- Places a microswitch over a small slide bolt, so that the switch closes only while the bolt is up.
- Datum: midway between the bolt's two fixing screws, 48 mm apart, at mid-height of a 20 mm high rail face.
- The bolt's foot is 60 × 16 mm with 4.5 mm holes. Its knob's top stands 15 mm above the datum when up, and drops 12.
- The switch body is 28 × 16 mm. Its pin stands 1.5 mm out when pressed. Its two M3 holes lie diagonally, 22.2 mm apart across and 10.3 in height.
- Above the rail, the wall lies 9 mm further back.
- The pin pushes with 2 N.
- Indoor robot, within reach of hands; 20 a year.

Bolt and switch must keep their distance whatever happens on the rail, so both sit on one plate. It lies under the bolt's foot and shares its two screws, which saves separate fixings and any setting.

With the knob up at 15 mm and the pin 1.5 mm out, the switch body starts at 16.5 and its middle is at 24.5 mm. Its holes therefore come at 19.35 and 29.65 mm. They are 4.2 mm, for M3 clinch nuts on the back, where the recessed wall leaves 9 mm of room.

The load is only 2 N, so 2 mm 5052 sheet is ample. The outline is 62 × 47 mm: just wider than the foot, from 9 mm below the datum, inside the rail's edge, to 38 above. Corners have a 4 mm radius, and tumbling takes the burr off for the hand. It is laser-cut and flat.

CAD program (build123d, mm):

```python
"""Switch plate. Lies under the release latch, and holds the switch over the bolt's knob"""

from build123d import *

CLEAR = {3: 3.4, 4: 4.5, 5: 5.5, 6: 6.6, 8: 9}
LATCH_LIFT = 12
KNOB_Y = (-2, 3)
SWITCH_SIZE = (28, 16, 10.3)
SWITCH_HOLE_PITCH = (22.2, 10.3)
SWITCH_PIN_OUT = 1.5
SWITCH_FOOT = KNOB_Y[1] + LATCH_LIFT + SWITCH_PIN_OUT
SWITCH_Y = SWITCH_FOOT + SWITCH_SIZE[1] / 2
SWITCH_PLATE_Y = (-9, 38)
SWITCH_SCREWS = [(side * SWITCH_HOLE_PITCH[0] / 2, SWITCH_Y + side * SWITCH_HOLE_PITCH[1] / 2) for side in (-1, 1)]
CLINCH = {3: (4.2, 6.3, 1.5), 4: (5.4, 7.9, 2), 5: (6.4, 8.7, 2)}
CATCH_BOLT = 24
LUG_PLATE = (60, 16)
SHEET = 2

with BuildPart() as part:
    with BuildSketch():
        with Locations((0, sum(SWITCH_PLATE_Y) / 2)):
            RectangleRounded(LUG_PLATE[0] + 2, SWITCH_PLATE_Y[1] - SWITCH_PLATE_Y[0], 4)
        with GridLocations(2 * CATCH_BOLT, 0, 2, 1):
            Circle(CLEAR[4] / 2, mode=Mode.SUBTRACT)
        with Locations(*SWITCH_SCREWS):
            Circle(CLINCH[3][0] / 2, mode=Mode.SUBTRACT)
    extrude(amount=SHEET)

result = part.part
```
